- Holds a rover's soft battery pack, its plug and its fuse where a hand reaches them from above.
- Datum: on the floor under the pack's middle; x forward, y left, z up.
- Pack 106 x 32 x 45, 370 g, on a 2 mm pad; size scatter and swelling up to 2 a side, taken up by 3 mm foam strips. Bumps five times its weight.
- Two straps, 12 x 1, at x -30 and 42, pass under the pack.
- M3 screws up through the floor at (-32, -30), (18, -30), (-32, 24), (54, 24), reaching 4 mm in.
- Plug pair 32 x 16.5 x 8, centred at (-40, -40, 54), tied down at x -32 with a 3.6 mm tie.
- Fuse holder's base at (18, -26, 36), with an M3 screw at y -34.5.
- Free floor: x -64 to 62, y above -49.
- 40 a year, outdoors.

Tray, plug stand and fuse stand have to keep their places relative to each other, so I print them as one piece in PETG; no tooling is needed.

The pocket is 111 x 37, leaving 2.5 mm round the pack for swelling and for the foam. Its walls are 14 high and 2.4 thick, with a chamfered mouth. In a bump the pack pulls with 18 N, which the straps take. They run in 1.5 mm channels in the underside of the 3.2 mm base and come up through slots inside the walls, tight against the pack. A pack grown by 2 mm a side needs 3 mm there with its strap, and between plain walls it would have 2.5 and jam 0.5 mm short on each side. So both long walls are cut back 1 mm behind each strap, 13 wide, from the base to the mouth; that gives 3.5 mm of room and leaves 1.4 mm of wall.

The plug stands nearly 16 mm from the pack, for fingers. Its pillar starts over the floor screw and leans out 10 mm at 45° to get there, with a slot through its head for the tie. The fuse pillar is straight, 36 high. All five screws go into heat-set M3 inserts, in holes 4 wide and 6 deep, since bare PETG threads would wear.

The part in FreeCAD (millimetres):

```python
"""Battery tray. Origin under the battery's middle. Two pillars beside it carry the plug and the fuse holder."""

import FreeCAD as App
import Part
from FreeCAD import Vector

FLOOR_Z = 48
BATTERY_AT = (-32, 36)
BATTERY_L = 106
BATTERY_W = 32
TRAY_BASE = 3.2
TRAY_WALL = 2.4
TRAY_H = 14
TRAY_PLAY = 2.5
TRAY_R = 3
TRAY_LEAD = 1.2
STRAP_X, STRAP_W, STRAP_T, STRAP_PLAY = (-30, 42), 12, 1, 0.5  # from the battery's middle
STRAP_RECESS = 1  # cut into the long walls, so that a swollen pack has room for its straps
PLUG_AT = (-72, -4, 102)
PLUG_HALF = 16
PLUG_W = 16.5
PLUG_H = 8
HOLDER_AT = (-14, 10, 84)
HOLDER_SCREW = 8.5
PILLAR_Y, PILLAR_L, PILLAR_HEAD, TIE_W, TIE_T, TIE_DROP = 6, 14, 8, 3.6, 1, 4.5
INSERT_D = 4
INSERT_HOLE = 6
TRAY_BOSS_D = 10
TIE_X = PLUG_AT[0] + PLUG_HALF / 2
TRAY_SCREWS = [(TIE_X, PILLAR_Y), (HOLDER_AT[0], PILLAR_Y), (TIE_X, 60), (22, 60)]


def block(l, w, h, x, y, z):
    """Box centred on x and y, standing on z."""
    return Part.makeBox(l, w, h, Vector(x - l / 2, y - w / 2, z))


def rounded_block(l, w, h, r, z):
    """Box centred on the origin, standing on z, with rounded upright edges."""
    b = block(l, w, h, 0, 0, z)
    return b.makeFillet(r, [e for e in b.Edges if e.BoundBox.ZLength > h / 2])


def boss(x, y):
    """Upright slot whose outer end is centred on the screw at x, y."""
    r, low = TRAY_BOSS_D / 2, y - TRAY_BOSS_D
    wire = Part.Wire([
        Part.LineSegment(Vector(x + r, low, 0), Vector(x + r, y, 0)).toShape(),
        Part.Arc(Vector(x + r, y, 0), Vector(x, y + r, 0), Vector(x - r, y, 0)).toShape(),
        Part.LineSegment(Vector(x - r, y, 0), Vector(x - r, low, 0)).toShape(),
        Part.Arc(Vector(x - r, low, 0), Vector(x, low - r, 0), Vector(x + r, low, 0)).toShape(),
    ])
    return Part.Face(wire).extrude(Vector(0, 0, TRAY_H))


x0, y0 = BATTERY_AT
length, width = BATTERY_L + 2 * TRAY_PLAY, BATTERY_W + 2 * TRAY_PLAY
plug_top, holder_top = PLUG_AT[2] - PLUG_H / 2 - FLOOR_Z, HOLDER_AT[2] - FLOOR_Z
foot_y, head_y, neck = PILLAR_Y - PLUG_W / 2 - y0, PLUG_AT[1] - PLUG_W / 2 - y0, plug_top - PILLAR_HEAD
leaning = [(foot_y, 0), (foot_y, neck - (foot_y - head_y)), (head_y, neck), (head_y, plug_top)]
channel = STRAP_T + STRAP_PLAY

# Tray body with its bosses and pillars
tray = rounded_block(length + 2 * TRAY_WALL, width + 2 * TRAY_WALL, TRAY_H, TRAY_R + TRAY_WALL, 0)
added = [block(PILLAR_L, -foot_y, TRAY_H, x - x0, foot_y / 2, 0) for x in (TIE_X, HOLDER_AT[0])]
added += [boss(x - x0, y - y0) for x, y in TRAY_SCREWS[2:]]
outline = [(y + PLUG_W, z) for y, z in leaning] + leaning[::-1]
points = [Vector(TIE_X - x0 - PILLAR_L / 2, y, z) for y, z in outline]
added.append(Part.Face(Part.makePolygon(points + points[:1])).extrude(Vector(PILLAR_L, 0, 0)))
added.append(block(PILLAR_L, PLUG_W, holder_top, HOLDER_AT[0] - x0, PILLAR_Y - y0, 0))
tray = tray.multiFuse(added).removeSplitter()

# Battery pocket with a lead-in around its rim
tray = tray.cut(rounded_block(length, width, TRAY_H - TRAY_BASE, TRAY_R, TRAY_BASE))
rim = [
    e for e in tray.Edges
    if abs(e.CenterOfMass.z - TRAY_H) < 0.001
    and e.BoundBox.ZLength < 0.001
    and abs(e.CenterOfMass.x) < length / 2 + 0.01
    and abs(e.CenterOfMass.y) < width / 2 + 0.01
]
tray = tray.makeChamfer(TRAY_LEAD, rim)

# Cable tie slot, strap channels and insert holes
tie_h = TIE_T + STRAP_PLAY
cuts = [block(TIE_W + 2 * STRAP_PLAY, PLUG_W, tie_h, TIE_X - x0, PLUG_AT[1] - y0, plug_top - TIE_DROP - tie_h)]
strap_l = STRAP_W + 2 * STRAP_PLAY
for x in STRAP_X:
    cuts.append(block(strap_l, BATTERY_W, channel, x, 0, 0))
    cuts.append(block(strap_l, width + 2 * STRAP_RECESS, TRAY_H - TRAY_BASE, x, 0, TRAY_BASE))
    for side in (-1, 1):
        cuts.append(block(strap_l, channel, TRAY_BASE, x, side * (BATTERY_W + channel) / 2, 0))
holes = [(x - x0, y - y0, 0) for x, y in TRAY_SCREWS]
holes.append((HOLDER_AT[0] - x0, HOLDER_AT[1] - HOLDER_SCREW - y0, holder_top - INSERT_HOLE))
cuts += [Part.makeCylinder(INSERT_D / 2, INSERT_HOLE, Vector(*at)) for at in holes]
for c in cuts:
    tray = tray.cut(c)

result = tray.removeSplitter()
Part.show(result)
```
